Design the housing for the gear train that drives the couch's lift joint. It holds grease for life.

Datum: the reducer's axis and the housing's front face, on which the reducer's flange lies. The reducer has a 290 pilot, 20 long, and a 340 flange, 35 thick. Eleven M12 screws on a 314 circle, every 30° except toward the motor, pass through housing and flange into the shoulder casting.

Three gears of module 2.5 lie in line, 24 to 46 behind the face: 100 teeth on the reducer, an idler of 44 at 180, and the motor's pinion of 20 at 260. The idler turns on a pin with an 18 mm foot. The motor sits on the front too: 110 pilot, four M8 on a 145 circle. It peaks at 19 N m. A cover carrying a brake closes the back, on six M6 screws at (-152, ±40), (40, ±152) and (222, ±62) from the reducer's axis, with x toward the motor. Four a year.

The mesh depends on three positions: reducer seat, idler pin and motor pilot. I mill the case from 6061 plate and cut all three in the same clamping. At four a year a casting pattern wouldn't pay, and these seats would need the same milling anyway.

The case is 53 deep and wraps the train in one outline, 350 across at the reducer. Each gear has 3 mm round its tips. The wheel's and pinion's rooms go right through. The idler's stops 22 mm short of the front, and that wall takes the pin. At peak the teeth push with 19.1 / 0.025 = 764 N, so the pin carries about 1.5 kN.

The idler's tips reach in to 122 from the reducer's axis, inside the pilot's 145 radius. So the pilot seat breaks through into the idler's room.

The M12 heads sit in counterbores 15.5 deep in the back, on hardened washers that spread their load over the aluminium.

The model, in FreeCAD:

```python
"""Lift gear case. z = 0 lies 20 behind the front face, at the end of the reducer's pilot; z points out of the front, and x to the motor."""

import math
import FreeCAD as App
import Part
from FreeCAD import Vector

PITCH = {6: 1, 8: 1.25}
CORE = {6: 5, 8: 6.8}
CLEARANCE = {12: 13.5}
WASHER = {12: dict(outer=24)}  # ISO 7089
LEAD_IN = 1

MEDIUM = dict(pilot=290, pilot_length=20, wheel_top=-4,
              case_screw=12, case_circle=314, case_angles=range(30, 360, 30))
M130 = dict(square=130, pilot=110, circle=145, screw=8, flange=12)
PILOT_HEIGHT = 3
B6204 = dict(bore=20)
LIFT_PINION = dict(module=2.5, teeth=20)
LIFT_IDLER = dict(module=2.5, teeth=44, bearing=B6204)
LIFT_WHEEL = dict(module=2.5, teeth=100)


def apart(*gears):
    """Distance from the first gear's axis to the last one's, along a straight train."""
    return sum(a["module"] * (a["teeth"] + b["teeth"]) / 2 for a, b in zip(gears, gears[1:]))


LIFT_TRAIN = dict(unit=MEDIUM, motor=M130, wheel=LIFT_WHEEL, idler=LIFT_IDLER, pinion=LIFT_PINION, back=-33, outer=350, sunk=15.5, cover=6,
                  cover_screw=6, cover_spots=((-152, 40), (-152, -40), (40, 152), (40, -152), (222, 62), (222, -62)),
                  idler_x=apart(LIFT_WHEEL, LIFT_IDLER), motor_x=apart(LIFT_WHEEL, LIFT_IDLER, LIFT_PINION))
GEAR_ROOM = 3
UP, DOWN = Vector(0, 0, 1), Vector(0, 0, -1)


def polar(radius, angle):
    return radius * math.cos(math.radians(angle)), radius * math.sin(math.radians(angle))


def spread(count, start=0):
    return [start + 360 * k / count for k in range(count)]


def circle_of(diameter, angles, z=0, x=0):
    return [Vector(x, 0, z) + Vector(*polar(diameter / 2, a), 0) for a in angles]


def disc(diameter, z0, z1, x=0):
    return Part.makeCylinder(diameter / 2, z1 - z0, Vector(x, 0, z0))


def drilled(spots, diameter, depth, into, below=0):
    return [Part.makeCylinder(diameter / 2, depth, s + into * below, into) for s in spots]


def cleared(spots, size, grip, into, sunk, washer):
    """Clearance holes under the heads, and counterbores for their washers."""
    return drilled(spots, CLEARANCE[size], grip, into) + drilled(spots, washer["outer"] + 1, sunk, into, -sunk)


def tapped(spots, size, depth, into, below=0):
    """Threads that start so far below the heads, with three pitches of core hole under them."""
    return drilled(spots, size, depth, into, below) + drilled(spots, CORE[size], depth + 3 * PITCH[size], into, below)


def seat(diameter, depth, z, x=0):
    """A fitted bore with its lead-in, sunk from z."""
    return [disc(diameter, z - depth, z - LEAD_IN, x),
            Part.makeCone(diameter / 2, diameter / 2 + LEAD_IN, LEAD_IN, Vector(x, 0, z - LEAD_IN))]


def around(*circles):
    """The convex outline round circles (x, y, radius), given anticlockwise."""
    pairs = list(zip(circles, circles[1:] + circles[:1]))
    normals = [math.degrees(math.atan2(b[1] - a[1], b[0] - a[0]) - math.acos((a[2] - b[2]) / math.dist(a[:2], b[:2]))) for a, b in pairs]
    arcs = []
    for (x, y, radius), before, after in zip(circles, normals[-1:] + normals, normals):
        sweep = (after - before) % 360
        arcs.append([Vector(x, y, 0) + Vector(*polar(radius, before + sweep * part), 0) for part in (0, 0.5, 1)])
    edges = []
    for a, b in zip(arcs, arcs[1:] + arcs[:1]):
        edges.append(Part.Arc(*a).toShape())
        edges.append(Part.LineSegment(a[2], b[0]).toShape())
    return Part.Face(Part.Wire(edges))


def plate(outline, z0, z1):
    return outline.translated(Vector(0, 0, z0)).extrude(Vector(0, 0, z1 - z0))


def tip_diameter(gear):
    return gear["module"] * (gear["teeth"] + 2)


def cover_spots(train):
    return [Vector(x, y, train["back"] - train["cover"]) for x, y in train["cover_spots"]]


def train_floor(unit):
    return unit["wheel_top"] + 2


def pin_foot(gear):
    return gear["bearing"]["bore"] - 2


def gear_rooms(train):
    return [(x, tip_diameter(gear) + 2 * GEAR_ROOM)
            for x, gear in ((0, train["wheel"]), (train["idler_x"], train["idler"]), (train["motor_x"], train["pinion"]))]


def motor_mount(motor, x, z, thread):
    """A standard servo flange: pilot seat and four threads."""
    spots = circle_of(motor["circle"], spread(4, 45), z + motor["flange"], x)
    return seat(motor["pilot"], PILOT_HEIGHT + 1, z, x) + tapped(spots, motor["screw"], thread, DOWN, motor["flange"])


def train_case(train, outline):
    """The room for a train of three gears, with the reducer and the motor side by side on its front."""
    unit, back, front = train["unit"], train["back"], train["unit"]["pilot_length"]
    body = plate(outline, back, front)
    cuts = seat(unit["pilot"], front - train_floor(unit) + 0.3, front)  # it breaks through into the idler's room
    for x, across in gear_rooms(train):
        cuts.append(disc(across, back, train_floor(unit) if x == train["idler_x"] else front, x))
    cuts += motor_mount(train["motor"], train["motor_x"], front, 15)
    cuts.append(disc(pin_foot(train["idler"]), back, front, train["idler_x"]))
    cuts += tapped(cover_spots(train), train["cover_screw"], 2 * train["cover_screw"] + 2, UP, train["cover"])
    for tool in cuts:
        body = body.cut(tool)
    return body


LIFT_CASE_SPOTS = circle_of(MEDIUM["case_circle"], MEDIUM["case_angles"], LIFT_TRAIN["back"] + LIFT_TRAIN["sunk"])


def lift_case_outline():
    tail = LIFT_TRAIN["motor_x"] + M130["square"] / 2 - 10
    return around((0, 0, LIFT_TRAIN["outer"] / 2), (tail, -55, 15), (tail, 55, 15))


case = train_case(LIFT_TRAIN, lift_case_outline())
for tool in cleared(LIFT_CASE_SPOTS, MEDIUM["case_screw"], 50, UP, LIFT_TRAIN["sunk"], WASHER[MEDIUM["case_screw"]]):
    case = case.cut(tool)

result = case.removeSplitter()
Part.show(result)
```
